- The upright body of a simulator leg: it guides a piston and carries the cockpit's bracket.
- Datum: lower end face, on the bore's axis; +y points to the cockpit. The end faces are 233 mm apart.
- Piston: guide rings for a 50 mm bore.
- Key, 8 × 6 × 190 mm, from z = 28: its back lies at y = 27.5, and it has M4 threads at z = 42 and 78.
- Both ends: neighbours with 49.93 mm spigots and four M4 screws at x ±25, y ±16.
- Bracket: flat, at y = 37, with 6.6 mm holes at x ±13, z = 42.5 and 77.5.
- A breather, M10 × 1 taper, at z = 216 on the −x side, gives access to a grease nipple.
- Load: 2.8 kN pulling the upper end up from the bracket, 9 kN between the ends in a shock, 150 N m from the bracket.
- 8,000 a year.

Nearly everything this part needs runs its full length, so it is an extrusion in 6063-T6, cut to 233 mm. The bore is honed to 50 mm and hard anodised for the guide rings.

- The section is 60 mm wide and 67 mm deep, with 5 mm walls beside the bore.
- Two T-slots, 26 mm apart, face the cockpit. Their 3.5 mm lips hold M6 slot nuts for the bracket, without drilling.
- An 8.4 mm groove, open to the bore, seats the key. Two countersunk holes between the slots take its screws.
- Four 3.3 mm ports are extruded and then tapped M4, 16 mm deep, at both ends. A 9 kN shock puts 2,250 N on each screw.
- Two 6 mm voids lighten the corners next to the cockpit.
- Both bore mouths are chamfered for the spigots.

The part in CadQuery (millimetres):

```python
"""Column."""

import cadquery as cq

LEAD_IN = 0.5
CLEAR = {3: 3.4, 4: 4.5, 5: 5.5, 6: 6.6, 8: 9}  # ISO 273 medium
SINK = {3: 6.72, 4: 8.96}  # ISO 10642 heads
COLUMN_Z = 52
HEAD_Z = 285
COLUMN_L = HEAD_Z - COLUMN_Z
COLUMN_W, COLUMN_FACE_W, NOTCH_X, NOTCH_Y, RAIL_W, RAIL_Y, COLUMN_R = 60, 38, 24, -21, 52, 37, 1
SLOT_X, SLOT_W = 13, 8.2
SLOT_LIP, SLOT_DEPTH, SLOT_ROOM = 3.5, 9.6, 14
SLOT_R = 0.4
BORE = 50
PORTS = [(sx * 25, sy * 16) for sx in (-1, 1) for sy in (-1, 1)]  # M4 screw ports
PORT_M, PORT_D, PORT_TAP, COLUMN_VOID_AT, COLUMN_VOID_D = 4, 3.3, 16, 24, 6
BREATHER_M = 10
BREATHER_Z = 268
KEY_BACK = 27.5
KEY_GROOVE_W = 8.4
BRACKET_Z = 112
KEY_SCREW_Z = (BRACKET_Z - 18, BRACKET_Z + 18)


def both_sides(points):
    """The right half of an outline, and its mirror image."""
    return points + [(-x, y) for x, y in reversed(points)]


def column_outline():
    w = COLUMN_W / 2
    points = [(COLUMN_FACE_W / 2, -w), (NOTCH_X, NOTCH_Y), (w, NOTCH_Y), (w, w), (RAIL_W / 2, w), (RAIL_W / 2, RAIL_Y)]
    flank = [
        (SLOT_W / 2, RAIL_Y),
        (SLOT_W / 2, RAIL_Y - SLOT_LIP),
        (SLOT_ROOM / 2, RAIL_Y - SLOT_LIP),
        (SLOT_ROOM / 2, RAIL_Y - SLOT_DEPTH + 2),
        (SLOT_ROOM / 2 - 2, RAIL_Y - SLOT_DEPTH),
    ]
    points += [(SLOT_X + x, y) for x, y in both_sides(flank)]
    return both_sides(points)


def in_slot(edge):
    """Whether an upright edge belongs to one of the two slots."""
    c = edge.Center()
    return abs(c.x) < SLOT_X + SLOT_ROOM / 2 + 1 and c.y > RAIL_Y - SLOT_DEPTH - 1


column = (
    cq.Workplane("XY")
    .polyline(column_outline())
    .close()
    .extrude(COLUMN_L)
)
column = column.edges("|Z").filter(lambda e: not in_slot(e)).fillet(COLUMN_R)
column = column.edges("|Z").filter(in_slot).fillet(SLOT_R)

# bore, with a lead-in at both ends
column = (
    column.cut(cq.Workplane("XY").circle(BORE / 2).extrude(COLUMN_L))
    .edges(cq.selectors.RadiusNthSelector(-1))
    .chamfer(LEAD_IN)
)

# key groove, screw ports and voids along the whole column
bottom = cq.Workplane("XY")
top = cq.Workplane("XY", origin=(0, 0, COLUMN_L))
column = (
    column.cut(bottom.rect(KEY_GROOVE_W, KEY_BACK, centered=(True, False)).extrude(COLUMN_L))
    .cut(bottom.pushPoints(PORTS).circle(PORT_D / 2).extrude(COLUMN_L))
    .cut(
        bottom.pushPoints([(-COLUMN_VOID_AT, COLUMN_VOID_AT), (COLUMN_VOID_AT, COLUMN_VOID_AT)])
        .circle(COLUMN_VOID_D / 2)
        .extrude(COLUMN_L)
    )
    .cut(bottom.pushPoints(PORTS).circle(PORT_M / 2).extrude(PORT_TAP))
    .cut(top.pushPoints(PORTS).circle(PORT_M / 2).extrude(-PORT_TAP))
)

# key screws, from the rail face
column = (
    column.copyWorkplane(cq.Workplane("ZX", origin=(0, RAIL_Y, -COLUMN_Z)))
    .pushPoints([(z, 0) for z in KEY_SCREW_Z])
    .cskHole(CLEAR[4], SINK[4], 90, depth=RAIL_Y - BORE / 2)
)

# breather, from the left side
breather = (
    cq.Workplane("YZ", origin=(-COLUMN_W / 2, 0, BREATHER_Z - COLUMN_Z))
    .circle(BREATHER_M / 2)
    .extrude(COLUMN_W / 4)
)
result = column.cut(breather)
```
